The head of a rotary evaporator is held at its height by a magnetic brake. A finger on this button, at the end of the head's handle, frees it.

- It works a switch plunger 4 mm in diameter. Datum: the centre of the released plunger's end, z toward the finger, x away from the user, y up.
- Plunger: 1.5 mm of travel at 1.5 to 5 N, with its own return spring. It stands 8 mm out of the switch's 7 mm neck.
- A 2.5 mm thick cover goes on afterwards. Its outside is at z = 0.7 on the axis and falls 9° toward the user.
- The cover's opening has corners (x, y, radius) at (-6.6, 13.6, 5.6), (-5.6, -14.6, 3.1), (2.5, -14.6, 3.6), (6.6, -0.1, 20.6) and (6.6, 13.6, 5.6).
- The button must not fall out if it comes off the plunger.
- Acetone, ethanol and water splash it.
- 3,000 a year.

The button has to pass a light push straight to the plunger and stay captive under the cover. I mould it in polypropylene, which stands the splashed solvents, as a cap with walls and roof of 1.5 mm.

A boss inside has a 3.91 mm bore, 5 mm deep, so it presses onto the 4 mm plunger without a fastener. The plunger's end bears on the roof, so the finger's force doesn't work the press fit loose. At full travel the boss still stops 1.5 mm short of the switch's neck.

The body follows the opening with 0.7 to 0.8 mm of gap all round. A 1 mm thick flange at its foot reaches about 0.9 mm beyond the opening's edge, under the cover, and keeps the button in. The flat top stands 0.8 mm proud of the sloping cover on the plunger's axis, where the finger finds it. The sides have 2° of draft.

The model, in CadQuery:

```python
"""Release button. Its flange keeps it under the cover.

The axes point as in the brief, but its datum, the released plunger's end, lies at (-100, 0, 41) here.
"""

import cadquery as cq

BUTTON_X = -100
BUTTON_Z = 36


def outline(points, grow=0):
    """A closed wire at BUTTON_Z through points (x, y, r), each corner rounded by r."""
    corners = [cq.Vector(x, y, BUTTON_Z) for x, y, r in points]
    face = cq.Face.makeFromWires(cq.Wire.makePolygon(corners, close=True))
    for corner, (x, y, r) in zip(corners, points):
        vertex = min(face.Vertices(), key=lambda v: (v.Center() - corner).Length)
        face = face.fillet2D(r, [vertex])
    wire = face.outerWire()
    return wire.offset2D(grow)[0] if grow else wire


def button_plan(grow=0):
    wire = outline([(BUTTON_X - 6, 13, 5), (BUTTON_X - 5, -14, 2.5), (BUTTON_X + 2, -14, 3), (BUTTON_X + 6, 0, 20), (BUTTON_X + 6, 13, 5)], grow)
    return cq.Workplane("XY", origin=(0, 0, BUTTON_Z)).add(wire).toPending()


button = button_plan().extrude(6.5, taper=2)
flange = button_plan(1.5).extrude(1, taper=2)
pocket = button_plan(-1.5).extrude(5, taper=2)

# A round pin, which narrows by draft on its way down
pin = cq.Workplane("YX", origin=(BUTTON_X, 0, BUTTON_Z + 5)).circle(6.6 / 2).extrude(5, taper=1)
bore = cq.Workplane("XY", origin=(BUTTON_X, 0, BUTTON_Z)).circle(3.91 / 2).extrude(5)

result = button.union(flange).cut(pocket).union(pin).cut(bore)
```
